- Cross-bar that holds the noses of a crawler's two side skids apart and together. 12 a year.
- Skids: aluminium plates 6 mm thick, inner faces 369 mm apart, each with a 9 mm hole on the bar's axis.
- Halfway, the bar passes through a window in an upright plate. The nearest edge of that window is 11 mm from the bar's axis.
- It goes in from the side, once one skid is on.
- Load: a sideways knock on one nose, taken as the machine's weight, 440 N, pushing or pulling.
- Sludge, hoses and pipe ends around it.
- A bent bar is replaced on site with hand tools.

This is a strut, so it must not buckle. A 12 mm round bar of 6061, 369 mm long, buckles at π² x 69,000 x 1,018 / 369² = 5.1 kN. That is over ten times the knock.

A plain round bar slides through the window with 5 mm to spare and gives hoses no edge to catch on. It needs no turning: it is sawn to length, and both ends are tapped in a jig.

The threads are M8, to suit the skids' holes, and leave 2 mm of wall round them. They are 14 mm deep. The ends butt against the skids' inner faces, so a push goes through the bar's end and a pull through the bolt.

CAD program (build123d, mm):

```python
"""Skid tie."""

from build123d import *

PITCH = {1.6: 0.35, 2.5: 0.45, 3: 0.5, 4: 0.7, 5: 0.8, 6: 1, 8: 1.25, 10: 1.5}
WIDTH = 381
SKID_T = 6
SKID_Y = WIDTH / 2 - SKID_T
TIE_D = 12
SIDES = {"+X": (1, 0, 0), "-X": (-1, 0, 0), "+Y": (0, 1, 0), "-Y": (0, -1, 0), "+Z": (0, 0, 1), "-Z": (0, 0, -1)}
CUT = Mode.SUBTRACT


def on_side(side, at, spots):
    """Places on the face that looks toward side, each with z out of the metal. A spot gives the two other coordinates."""
    k = "XYZ".index(side[1])
    return [Plane((*spot[:k], at, *spot[k:]), z_dir=SIDES[side]).location for spot in spots]


def disc(d, at=(0, 0)):
    with BuildSketch() as flat:
        with Locations(at):
            Circle(d / 2)
    return flat.sketch


def slab(sketch, z0, z1, mode=Mode.ADD, on=Plane.XY):
    """Extrudes a sketch from z0 to z1 above a plane."""
    extrude(on.offset(z0) * sketch, amount=z1 - z0, dir=on.z_dir, mode=mode)


def half_section(outer, inner=None):
    """Half of a round piece from points (diameter, z), both lists rising in z. A third number is a chamfer; ("arc", radius) bulges to the next point."""
    path = [*outer, *(inner or [(0, outer[0][1]), (0, outer[-1][1])])[::-1]]
    points, arcs = [], {}
    for k, p in enumerate(path):
        if p[0] == "arc":
            arcs[len(points)] = p[1]
            continue
        here = Vector(p[0] / 2, p[1])
        if len(p) > 2:
            points += [here + (Vector(q[0] / 2, q[1]) - here).normalized() * p[2] for q in (path[k - 1], path[(k + 1) % len(path)])]
        else:
            points.append(here)
    with BuildSketch() as flat:
        with BuildLine():
            for k, b in enumerate(points):
                if (b - points[k - 1]).length > 1e-6:
                    RadiusArc(points[k - 1], b, -arcs[k]) if k in arcs else Line(points[k - 1], b)
        make_face()
    return flat.sketch


def spun(outer, inner=None, mode=Mode.ADD):
    revolve(Plane.XZ * half_section(outer, inner), Axis.Z, mode=mode)


def hole(side, at, spots, d, depth, thread=0, pitch=0, sink=0, fit=False):
    """Holes from a face. thread: tapped so deep; sink: the mouth's countersink or lead-in; fit: reamed or bored to H7."""
    core = d - (pitch or PITCH[d]) if 0 < thread < depth else d
    mouth = [(d, (d - sink) / 2), (sink, 0)] if sink else [(d, 0)]
    with BuildPart(mode=Mode.PRIVATE) as tool:
        spun([(core, -depth), *([(core, -thread), (d, -thread)] if core < d else []), *mouth])
    add([place * tool.part for place in on_side(side, at, spots)], mode=CUT)


def tapped(side, at, spots, m, grip):
    """Blind threads for screws that enter by grip."""
    thread = round(grip + 1.5 * PITCH[m] + 0.1, 1)
    hole(side, at, spots, m, round(thread + 1.5 * PITCH[m] + 0.15, 1), thread)


with BuildPart() as tie:
    slab(disc(TIE_D), -SKID_Y, SKID_Y)
    tapped("+Z", SKID_Y, [(0, 0)], 8, 12)
    tapped("-Z", -SKID_Y, [(0, 0)], 8, 12)

result = tie.part
```
